- Joins the two handles of a bolt cutter and lets them swing 95° on each other.
- Datum: upper face of the forked handle, measuring down.
- Upper cheek 0 to 4.5 mm, bore 10 mm; slot to 10.5 mm; lower cheek to 15 mm, bore 8 mm.
- The other handle's tongue fills the slot: 5.8 mm thick, bore 10 mm. It must stay free however tightly the joint is closed.
- Load: up to 8.6 kN sideways from the tongue in a cut.
- The joint is never opened in service.
- Rain and grit; oiled occasionally.
- 20,000 a year.

Since the joint stays closed for life, a rivet will do, but a plain one would squeeze the fork onto the tongue as it is set. I step it. A 9.9 mm journal runs 10.7 mm down from the head and stops on the inner face of the lower cheek. Only the 8 mm end passes through that cheek, and its head is set against it, so the force of setting stays within 4.5 mm of steel. The upper head keeps 0.2 mm of end play.

The tongue bears on the journal at 8,600 / (9.9 × 5.8) = 150 N/mm². The weakest section is the 8 mm end at the shoulder: 4.3 kN × 2.25 mm bends it at about 190 N/mm².

The steel is 23MnB4, cold headed. The journal is induction hardened against wear, and the end is left soft so that it spreads without splitting. Both heads are domes, 12.5 mm across and 3 mm high.

The part in OpenSCAD (millimetres):

```openscad
// Centre rivet. Z points up from the underside of the upper head, 0.2 mm above the fork's upper face.

$fn = 96;

EAR_T = 15;
FORK_W = 6;
CENTRE_D = 10;
PLAY = 0.1;
CENTRE_END_D = 8;
CENTRE_HEAD = [12.5, 3];
END_PLAY = 0.2;  // of a pivot in its fork
CENTRE_SHANK = (EAR_T + FORK_W) / 2 + END_PLAY;
LEAD = 0.2;
eps = 0.01;

module dome(d, height) {
    radius = (d^2 / 4 + height^2) / (2 * height);
    angle = asin(d / 2 / radius);
    steps = ceil($fn * angle / 360);
    rotate_extrude()
        polygon(concat(
            [[0, 0], [d / 2, 0]],
            [for (i = [steps - 1 : -1 : 0])
                let (a = angle * i / steps)
                [radius * sin(a), height - radius + radius * cos(a)]]
        ));
}

module head() {
    dome(CENTRE_HEAD[0], CENTRE_HEAD[1]);
}

module shank() {
    r = (CENTRE_D - PLAY) / 2;
    rotate_extrude()
        polygon([
            [0, -CENTRE_SHANK],
            [r - LEAD, -CENTRE_SHANK],
            [r, -CENTRE_SHANK + LEAD],
            [r, eps],
            [0, eps]
        ]);
}

module end() {
    translate([0, 0, -(EAR_T + END_PLAY) - eps])
        cylinder(d = CENTRE_END_D, h = EAR_T + END_PLAY + eps);
}

module set_head() {
    translate([0, 0, -(EAR_T + END_PLAY)])
        mirror([0, 0, 1])
            head();
}

union() {
    shank();
    end();
    head();
    set_head();
}
```
